Drive wheel body for a 13 kg robotic mower; z runs outward from its inner face.

- It holds a metal hub for good: a hexagon 20 across flats from z = 20 to 34, with round necks of 15 out to z = 18 and 36. The axle nut clamps the hub alone, from outside.
- A soft tread, 46 wide, is moulded onto the rim at radius 99. It laps 2 over the face at z = 44, in to radius 94.
- A trim ring lies on the face at z = 44, from radius 68 to 94. Its four pillars, 6 across at radius 81, end at z = 41 and take 2.9 mm screws from inside.
- A hub cap of radius 67 has four hooks, 12 wide, midway between the pillars. Their barbs point outward and catch at z = 32.
- The fixed axle housing reaches z = 15.5 within radius 18.
- 7 N m peak, 65 N on the ground; mud, sun and frost.
- 100,000 a year.

Moulding the wheel round its hub fixes the two without a fastener: the hexagon takes the torque, and plastic behind it at the necks holds it lengthwise. At 7 N m the flats press with 7,000 / (6 × 14 × 4.9² / 3) = 10 MPa, which glass-filled polypropylene carries.

Rim and web are 3 thick. The web steps in from z = 44 to 36, so the nut reaches the hub's face. Eight ribs run from hub to rim and end at z = 20, 4.5 clear of the axle housing.

Four pockets of 6.4 take the ring's pillars on a floor 2 thick, with holes of 3.2 for the screws. Beside each hook a short wall ends at z = 32 and gives the barb its edge. The slot in front of it runs through the web, so the mould forms that edge without a slide.

CAD program (CadQuery, mm):

```python
"""Wheel."""

import math
import cadquery as cq

WALL = 3  # large mouldings
DRAFT = 1
SHUT_OFF = 3  # the lean of edges at which a mould's halves shut on each other
COVE, EDGE, RIB_ROOT = 1.5, 3, 0.8  # radii: inside corners between walls, the hidden edges outside them, and the roots of ribs
SMALL_CLEAR = 3.2
SMALL_BOSS = 6
RIM_R = 99
RING_Z = (44, 51.5)
RING_SCREW_R = 81
RING_SEAT = (39, 41)
CAP_R = 67.3
HUB_Z = (18, 36)
HUB_HEX = 20
HUB_NECK = (15, 2)
HOOK_Z = 32
HOOK_WIDE = 12


def tan(degrees):
    return math.tan(math.radians(degrees))


def cone(d, z0, z1, draft=DRAFT):
    """A boss or a core pin: d across at z0, and narrowing toward z1."""
    high = z1 - z0
    return cq.Solid.makeCone(d / 2, d / 2 - high * tan(draft), high, cq.Vector(0, 0, z0))


def at_ring_screws(solid):
    return cq.Workplane("XY").polarArray(RING_SCREW_R, 45, 360, 4).eachpoint(lambda loc: solid.moved(loc))


def turned(profile):
    """A profile (r, z) revolved about an upright axis."""
    return cq.Workplane("XZ").polyline(profile).close().revolve(360, (0, 0, 0), (0, 1, 0))


def hook_sector(grow=0):
    """The width of one of the hub cap's hooks."""
    top, low = RING_Z[0] + 1, HOOK_Z - 4
    wide = HOOK_WIDE / 2 + grow
    narrow = wide - (top - low) * tan(SHUT_OFF)
    return (
        cq.Workplane("YZ", origin=(CAP_R - 20, 0, 0))
        .polyline([(-narrow, low), (narrow, low), (wide, top), (-wide, top)])
        .close()
        .extrude(60)
    )


def hook_slot():
    top = RING_Z[0] + 1
    lean = (top - HOOK_Z) * tan(SHUT_OFF)
    return turned(
        [(CAP_R - 3.2, HOOK_Z), (CAP_R + 0.2, HOOK_Z), (CAP_R + 0.2 + lean, top), (CAP_R - 3.2 - lean, top)]
    ).intersect(hook_sector(0.4))


def hub_outside():
    """A hexagon that takes the torque into the wheel, between two necks that hold it there."""
    (low, top), (neck, step) = HUB_Z, HUB_NECK
    necks = cq.Workplane("XY", origin=(0, 0, low)).circle(neck / 2).extrude(top - low)
    return (
        cq.Workplane("XY", origin=(0, 0, low + step))
        .polygon(6, 2 * HUB_HEX / math.sqrt(3))
        .extrude(top - low - 2 * step)
        .edges("|Z")
        .fillet(1.5)
        .union(necks)
    )


face, hub = RING_Z[0], HUB_Z[1]

# the section of the wheel: (r, z, corner radius)
profile = [
    (0, HUB_Z[0], 0),
    (14, HUB_Z[0], 0),
    (14.3, hub - WALL, COVE),
    (61, hub - WALL, COVE + WALL),
    (66, face - WALL, COVE),
    (RIM_R - 3.4, face - WALL, COVE),
    (RIM_R - 2.6, 0, 0),
    (RIM_R + 0.4, 0, 0),
    (RIM_R - 0.4, face, EDGE),
    (64.2, face, 0),
    (59.2, hub, COVE),
    (0, hub, 0),
]
section = cq.Sketch().polygon([(r, z) for r, z, _ in profile + profile[:1]])
for r, z, radius in profile:
    if radius:
        section = section.reset().vertices(cq.selectors.NearestToPointSelector((r, z, 0))).fillet(radius)
wheel = cq.Workplane("XZ").placeSketch(section.reset()).revolve(360, (0, 0, 0), (0, 1, 0))

# ribs, 2 thick at their free edges
tip, root = HUB_Z[0] + 2, face - 1
half = 1 + (root - tip) * tan(0.6)
rib = (
    cq.Workplane("YZ", origin=(13, 0, 0))
    .polyline([(-1, tip), (1, tip), (half, root), (-half, root)])
    .close()
    .extrude(RIM_R - 2 - 13)
)
room = turned([(0, 0), (RIM_R, 0), (RIM_R, face - 1), (65, face - 1), (60, hub - 1), (0, hub - 1)])
rib = rib.intersect(room)
for k in range(8):
    wheel = wheel.union(rib.rotate((0, 0, 0), (0, 0, 1), 22.5 + 45 * k))

# the roots of the ribs are the only edges up here that are neither circles nor seams at y = 0
wheel = (
    wheel.edges()
    .filter(lambda e: e.geomType() != "CIRCLE" and abs(e.Center().y) > 1 and e.Center().z > HUB_Z[0] + 3)
    .fillet(RIB_ROOT)
)

wheel = wheel.cut(hub_outside())

# where the trim ring's bosses enter the wheel
wheel = wheel.union(at_ring_screws(cone(10.4, RING_SEAT[0], face - 1, -0.6)))
wheel = wheel.cut(at_ring_screws(cone(SMALL_BOSS + 0.4, RING_SEAT[1], face, -DRAFT)))
wheel = wheel.cut(
    at_ring_screws(cq.Solid.makeCylinder(SMALL_CLEAR / 2, WALL, cq.Vector(0, 0, RING_SEAT[1] - WALL)))
)

# the hub cap's hooks catch under these walls
hook_wall = turned(
    [(CAP_R + 0.2, HOOK_Z), (CAP_R + 2, HOOK_Z), (CAP_R + 2.6, face - 1), (CAP_R + 0.2, face - 1)]
).intersect(hook_sector(-0.1))
slot = hook_slot()
for angle in (0, 90, 180, 270):
    wheel = wheel.union(hook_wall.rotate((0, 0, 0), (0, 0, 1), angle))
    wheel = wheel.cut(slot.rotate((0, 0, 0), (0, 0, 1), angle))

result = wheel
```
